- Hangs a floor robot's bumper and debris diverter from the right frame rail. Needed: 400 a year.
- Datum: floor, centreline and steering axis.
- Rail: steel, underside 372 high, 222 to 262 from the centreline.
- Bumper: moulded side wall 230 out, with three M8 inserts: 130 ahead at 290 and 200 high, and 50 behind at 290 high. They stray by 1 % of their spacing.
- Diverter plate: top face 99 high, two M8 bolts 262 out, 105 and 75 ahead.
- Under the rail, 242 out and 100 ahead, sits a 28 mm washer, 3 thick, with a bolt head.
- The steered drive sweeps a radius of 192.
- Load: 1,520 N rearward on the diverter, 50 above the floor. Sideways, bumper and diverter tie this part to its twin.
- Wet floor, knocks.

Two things hang here on faces at right angles: the bumper on an upright wall and the diverter on a level one. One folded sheet gives both. It is 5 mm S235, laser cut, bent once, welded under the rail and powder coated.

The upright's outer face lies 230 mm from the centreline, against the bumper, and the foot's underside lies on the diverter plate. The upright is 220 mm long at the rail, to reach all three bumper inserts, and narrows to 90 mm above the foot. There the push gives 1,520 × 90 = 137 N m; a section of 5 × 90 mm takes it at 20 MPa.

Holes for the bumper are 10.5 mm, because its inserts stray. Those for the diverter are 9 mm. The big washer under the rail would overlap the sheet by 2 mm, so the top edge has a notch 44 mm wide and 5 mm deep. Sideways the sheet is soft and relies on the tie to its twin.

The part in FreeCAD (millimetres):

```python
"""Right hanger."""

import math

import FreeCAD as App
import Part
from FreeCAD import Vector

BUMPER_IN = 230
VEE_Z = 95
FRAME_Z = 372
TANK_BOLT_Y = (-100, 330, 670)
HANGER_NOTCH = (44, 5, 2)  # clears the front tank bolt's washer: wide, deep, corner
HANGER = [(-150, FRAME_Z), (70, FRAME_Z), (70, 265), (-30, 150), (-30, 90), (-120, 90), (-120, 140), (-150, 170)]
DOWN = Vector(0, 0, -1)
RIGHT = Vector(-1, 0, 0)
CLEAR = {3: 3.4, 4: 4.5, 5: 5.5, 6: 6.6, 8: 9}  # ISO 273 medium
ROOMY = {5: 6.5, 6: 9, 8: 10.5}  # over the inserts of a rotomoulding, whose places stray


def folded(x, z, top, end, y, t, r):
    """The section of a bent sheet: x and z are its outer faces, t is the thickness, r is the inside radius."""
    cx, cz = x + t + r, z + t + r

    def bend(radius):
        k = radius * math.sqrt(0.5)
        return Part.Arc(Vector(cx - radius, y, cz), Vector(cx - k, y, cz - k), Vector(cx, y, cz - radius)).toShape()

    def line(a, b):
        return Part.LineSegment(Vector(a[0], y, a[1]), Vector(b[0], y, b[1])).toShape()

    return Part.Face(Part.Wire([
        line((x, top), (x, cz)),
        bend(r + t),
        line((cx, z), (end, z)),
        line((end, z), (end, z + t)),
        line((end, z + t), (cx, z + t)),
        bend(r),
        line((x + t, cz), (x + t, top)),
        line((x + t, top), (x, top)),
    ]))


def drill(points, way, d, depth, above=1):
    """Cutters for holes whose faces look along way."""
    return [Part.makeCylinder(d / 2, depth + above, p - way * depth, way) for p in points]


BUMPER_BOLTS = [Vector(BUMPER_IN - 5, y, z) for y, z in ((-130, 290), (-130, 200), (50, 290))]
VEE_BOLTS = [Vector(262, y, VEE_Z) for y in (-105, -75)]


def make_left_hanger():
    """Carries the bumper on its side and the diverter on its foot."""
    x, foot, (wide, deep, corner) = BUMPER_IN - 5, VEE_Z + 4, HANGER_NOTCH
    hanger = folded(x, foot, FRAME_Z, 290, -200, 5, 6).extrude(Vector(0, 300, 0))

    side = Part.Face(Part.makePolygon([Vector(200, y, z) for y, z in HANGER + HANGER[:1]]))
    hanger = hanger.common(side.extrude(Vector(100, 0, 0)))

    notch = Part.makeBox(7, wide, 2 * deep, Vector(x - 1, TANK_BOLT_Y[0] - wide / 2, FRAME_Z - deep))
    notch = notch.makeFillet(corner, [e for e in notch.Edges if e.BoundBox.XLength > 6])

    holes = drill(BUMPER_BOLTS, RIGHT, ROOMY[8], 6) + drill(VEE_BOLTS, DOWN, CLEAR[8], 10)
    for cutter in [notch] + holes:
        hanger = hanger.cut(cutter)
    return hanger


result = make_left_hanger().mirror(Vector(0, 0, 0), Vector(1, 0, 0))
Part.show(result)
```
